A rubber lip, 372 mm wide and 4.8 mm thick, hangs from the trough of a desilting head and scrapes the silt along, just clear of the pipe's floor. Design the piece that holds it against the trough.

Heights are from the floor. The lip's top edge is at 54 mm and its bottom edge at 6 mm. Six M5 threads in the trough lie at 47 mm, at 55, 115 and 175 mm either side of the middle. The suction mouth is a 78 mm hole centred at 88 mm, and it must stay free. A turning auger leaves 10 mm ahead of the lip, screw heads included.

The lip must be free to fold over stones both ways. In reverse it presses on your piece with up to 100 N along its length. Gritty sewage; 60 a year.

Six screw heads alone would pinch the rubber at six points and let it pull out between them. A flat strip spreads the grip over the full 372 mm.

I laser cut it from 3.04 mm 316 and brush its edges, which also spares the rubber that folds round the lower one. With 2.75 mm button heads the stack is 5.8 mm, inside the 10 mm allowed.

It is 14 mm high, from 40 to 54 mm, with the 5.5 mm holes on its centre line. That leaves 34 mm of lip free below it to fold. The mouth's circle dips to 49 mm, so I cut the same 78 mm arc out of the top edge; 9 mm of strip remains in the middle, where the screws are 110 mm apart. At 100 N over the whole length that section is lightly loaded.

CAD program (CadQuery, mm):

```python
"""Scraper strip."""

import cadquery as cq

T3 = 3.04
CLEAR = {3: 3.4, 4: 4.5, 5: 5.5, 6: 6.6, 8: 9, 10: 11}
EDGE_BREAK = 0.3  # brushed onto the cut edges of long sheet pieces, which the laser leaves square
LEFT, RIGHT = 1, -1
SIDES = (LEFT, RIGHT)
DUCT_Z = 88
DUCT_PASS = 78
SCRAPER, SCRAPER_STRIP, SCRAPER_SCREWS = (372, 6, 54), 14, [s * y for s in SIDES for y in (55, 115, 175)]  # width, bottom and top

SCRAPER_Z = SCRAPER[2] - SCRAPER_STRIP / 2

# A bar along the foot of the trough that leaves the mouth free: x runs across from the middle, y up from the floor, and z through the thickness.
strip = (
    cq.Workplane("XY", origin=(0, SCRAPER[2] - SCRAPER_STRIP, 0))
    .box(SCRAPER[0], SCRAPER_STRIP, T3, centered=(True, False, False))
    .edges("|Z")
    .fillet(3)
    .faces(">Z")
    .workplane(origin=(0, 0, 0))
    .moveTo(0, DUCT_Z)
    .circle(DUCT_PASS / 2)
    .cutThruAll()
)

# A chamfer round the outline, on both faces.
strip = strip.faces("|Z").edges().chamfer(EDGE_BREAK)

strip = (
    strip.faces(">Z")
    .workplane(origin=(0, 0, 0))
    .pushPoints([(y, SCRAPER_Z) for y in SCRAPER_SCREWS])
    .hole(CLEAR[5])
)

result = strip
```
